Seven fixed plates of a tuning capacitor must be held at exact spacing and joined electrically. Two of these parts hold each set, one at either side; with two sets in a radio that makes 12,000 a year.

Datum is the inner face of an insulating strip, on which the part's end bears. An M3 screw comes through the strip and reaches up to 5 mm into the part. From 0 to 2 mm the part passes through an 11 mm hole in an earthed steel wall, which it must not touch. The plates are aluminium, 0.5 mm thick, with open notches 5 mm wide that slide on from the side. The first lies from 6.3 to 6.8 mm, and the others follow at 1.7 mm pitch, the last ending at 17.0. An earthed screen stands at 22 mm.

Moving plates sweep past 4.9 mm from the part's axis, and the air gaps beside the plates are only 0.35 mm. There is no load beyond the plates' own weight.

Spacing is the whole job, so I cut it into the metal: a brass rod with seven grooves, each 0.55 mm wide, at 1.7 mm pitch. Separate spacers would add up their errors across seven plates, against a gap of 0.35 mm. Here every groove is cut in one chucking together with the seat that bears on the strip.

The grooves go down to 4.9 mm, to fit the 5 mm notches. The rod is 7 mm in diameter, so the lands stand 1.05 mm above the groove floor and can be crimped on the plates, which fixes them and makes the contact. At 7 mm it also leaves 2 mm of air in the wall's hole and 1.4 mm to the moving plates.

The plates need some play to slide on: with a 0.5 mm groove and a 5 mm floor, a plate slightly over thickness or a notch slightly under width would stick. So each groove is 0.05 mm wider than its plate, and its floor 0.1 mm narrower than the notch. The extra width is all on the side away from the strip. The plates are crimped against the flank nearer the strip, which keeps the pitch.

It is 18.5 mm long: 1.45 mm of land stays beyond the last groove, and the screen is 3.5 mm away. The M3 thread is 7.5 mm deep in a 9 mm pilot hole, and the wall under the first groove is 0.95 mm. Free-cutting brass suits the narrow grooving.

CAD program (FreeCAD, mm):

```python
"""Stator rod. Its grooves space the plates, and the lands are crimped on them; z = 0 bears on the insulator."""

import FreeCAD as App
import Part
from FreeCAD import Vector

END_OUT = 21
END_T = 2
PLATE_T = 0.5
PITCH = 1.7
ROTOR_PLATES = 6
STATOR_OUT = [16.7 - PITCH * k for k in range(ROTOR_PLATES + 1)]
TIE_D = 7
TIE_ROOT = 4.9  # the plates' notches are 5 wide
GROOVE_PLAY = 0.05  # on the side away from the insulator
TIE_L = 18.5
TAP_L = 7.5


rod = Part.makeCylinder(TIE_D / 2, TIE_L)
for out in STATOR_OUT:
    base = Vector(0, 0, END_OUT + END_T - out)
    width = PLATE_T + GROOVE_PLAY
    groove = Part.makeCylinder(TIE_D / 2 + 1, width, base).cut(
        Part.makeCylinder(TIE_ROOT / 2, width, base)
    )
    rod = rod.cut(groove)

rod = rod.cut(Part.makeCylinder(3 / 2, TAP_L))  # M3
rod = rod.cut(Part.makeCylinder(2.5 / 2, TAP_L + 1.5))

result = rod
Part.show(result)
```
